A field robot senses its turning with a small gyroscope on an upright plate. This part stands that plate on top of a plastic radio box. Measure from the box's top, at the plate's back face and mid-width.

- The box has two M3 threads, 15 mm to each side and 11 mm behind the plate.
- The plate is 44 mm wide, 54 mm high and 1.5 mm thick. Its lower edge is 2 mm above the box, and its two 3.4 mm holes are 15 mm to each side, 11 mm up.
- Plate and gyroscope weigh about 10 g; bumps reach 3 g.
- The plate must stay square to the box, without play.
- The plate has to come off from the front while the box stays in place.
- Dry, under a cover. One is needed.

The load is tiny, 0.01 kg × 3 × 9.81 = 0.3 N, so squareness and screw access settle the shape. One bend does it: an angle in 1.5 mm aluminium 5052-H32, laser-cut and folded to a 1.5 mm inside radius. It is 44 mm wide like the plate, so the plate is backed over its full width. The foot is 18 mm deep and the wall 17 mm high.

The foot has two 3.4 mm clearance holes over the box's threads. In the wall, a tapped M3 hole would have only three turns of thread, so the holes are 4.2 mm for pressed-in clinch nuts. The plate then comes off from the front with nothing to hold behind it. The nuts stand 1.5 mm out at the back and leave about 5 mm to the foot screws' heads.

The model, in build123d:

```python
"""Gyro bracket."""

import math
from build123d import *

PANEL_T = 1.5
GYRO_PLATE = (44, 54, 1.5)
GYRO_SCREWS = 15
GYRO_SCREW_Z = 11
CLEAR = {2: 2.4, 3: 3.4, 4: 4.5, 5: 5.5}  # clearance holes; a hole at a screw's own size is tapped
Y = Vector(0, 1, 0)
Z = Vector(0, 0, 1)
UP = (Align.CENTER, Align.CENTER, Align.MIN)


def at(point, z=Z, x=None):
    """A place whose z axis points along z."""
    return Location(Plane(origin=point, z_dir=z) if x is None else Plane(origin=point, x_dir=x, z_dir=z))


def rod(start, along, d, length, mode=Mode.ADD):
    with Locations(at(start, along)):
        Cylinder(d / 2, length, align=UP, mode=mode)


def bore(start, along, d, depth):
    rod(start, along, d, depth, Mode.SUBTRACT)


def folded(plane, rows, t, r):
    """A strip of thickness t, bent to inside radius r at its corners (u, v, w0, w1). u and v lie in the plane, the strip
    reaches from w0 to w1 along the plane's normal, and the sheet lies to the left of the way that the corners run."""
    points = [Vector(u, v) for u, v, *_ in rows]
    ways = [(b - a).normalized() for a, b in zip(points, points[1:])]
    turns = [0, *(math.atan2(round(a.cross(b).Z, 12), a.dot(b)) for a, b in zip(ways, ways[1:])), 0]
    radii = [r + t if turn > 0 else -r for turn in turns]
    backs = [radius * math.tan(turn / 2) for radius, turn in zip(radii, turns)]
    for k, way in enumerate(ways):
        a, b, left = points[k] + way * backs[k], points[k + 1] - way * backs[k + 1], Z.cross(way)
        corners = [a + Z * rows[k][2], b + Z * rows[k + 1][2], b + Z * rows[k + 1][3], a + Z * rows[k][3]]
        add(plane * Solid.extrude(Face(Wire.make_polygon(corners)), left * t))
        if turn := turns[k + 1]:
            end = Face(Wire.make_polygon([corners[1], corners[2], corners[2] + left * t, corners[1] + left * t]))
            add(plane * Solid.revolve(end, abs(math.degrees(turn)), Axis(b + left * radii[k + 1], Z * math.copysign(1, turn))))


ALONG = Plane.YZ
CLINCH = {3: (4.2, 6.3, 1.5), 4: (5.4, 7.9, 2), 5: (6.4, 8.7, 2)}  # shank, body, height
NUT_HOLE = CLINCH[3][0]  # for M3 clinch nuts and standoffs


def angle_bracket(width, foot, height):
    folded(ALONG, [(u, v, -width / 2, width / 2) for u, v in ((0, height), (0, 0), (foot, 0))], PANEL_T, PANEL_T)


with BuildPart() as bracket:
    angle_bracket(GYRO_PLATE[0], 18, 17)
    for s in (1, -1):
        bore((s * GYRO_SCREWS, 0, GYRO_SCREW_Z), Y, NUT_HOLE, PANEL_T)
        bore((s * GYRO_SCREWS, GYRO_SCREW_Z, 0), Z, CLEAR[3], PANEL_T)

result = bracket.part
```
